Design the rear wall of a filing cabinet's case. It joins two side panels that stand 460 mm apart over their outsides, in 0.6 mm sheet, each with a 22 mm flange turned inward at the rear. It stands on a flat base and reaches the underside of the top, 683.9 mm higher. A steel counterweight of 7.1 kg, 400 mm long, 90 mm high and 25 mm thick, stands inside against it at the bottom, centred; it has two M4 threads 340 mm apart at half its height. Where people may lean on an open drawer, two 6 mm wall screws near the top must hold the cabinet back. The top's rear edge stands 3.6 mm behind the outer face of this wall, so the screws pass through spacers that fill the gap to the building's wall. The yearly number is 20,000.

The wall is one sheet of 0.6 mm DC01, blanked with its holes, folded twice and powder coated with the welded case. It is 456 mm wide, which leaves 1.4 mm to each side wall and a 20 mm lap on each rear flange for spot welds.

The top and bottom edges fold 22 mm forward. They give the top and the base a surface to weld to, and the counterweight stands on the lower one, so its 70 N goes down into the base and the screws only keep it from falling forward. Their 4.5 mm holes are 340 mm apart and 45.6 mm up, which is half the weight's height plus the sheet.

The wall screws get 6.5 mm holes 380 mm apart, 663 mm above the base. That is close to the top, where a screw has the longest lever against tipping.

The part in CadQuery (millimetres):

```python
"""Back."""

import cadquery as cq

WIDTH = 460
HEIGHT = 720
T = 0.6
RIM = 34
FLANGE = 22
PAD_H = 1.5
CASE_Z = PAD_H + T  # sides, back and plinth stand on the base
CASE_H = HEIGHT - RIM - CASE_Z
BACK_W = WIDTH - 4
WEIGHT_H = 90
WEIGHT_SCREWS = 340
ANCHOR_HOLE, ANCHOR_PITCH, ANCHOR_Z = 6.5, 380, 665  # for two 6 mm wall screws on spacers, where someone may lean on an open drawer
SCREW_HOLE = 4.5

inside = (
    cq.Workplane("XY", origin=(0, -FLANGE, T))
    .box(BACK_W, FLANGE - T, CASE_H - 2 * T, centered=(True, False, False))
    .edges("|X and >Y")
    .fillet(T)
)

back = (
    cq.Workplane("XY", origin=(0, -FLANGE, 0))
    .box(BACK_W, FLANGE, CASE_H, centered=(True, False, False))
    .edges("|X and >Y")
    .fillet(2 * T)
    .cut(inside)
    .copyWorkplane(cq.Workplane("XZ"))
    .pushPoints([(x, ANCHOR_Z - CASE_Z) for x in (-ANCHOR_PITCH / 2, ANCHOR_PITCH / 2)])
    .circle(ANCHOR_HOLE / 2)
    .cutThruAll()
    .copyWorkplane(cq.Workplane("XZ"))
    .pushPoints([(x, T + WEIGHT_H / 2) for x in (-WEIGHT_SCREWS / 2, WEIGHT_SCREWS / 2)])
    .circle(SCREW_HOLE / 2)
    .cutThruAll()
)

result = back
```
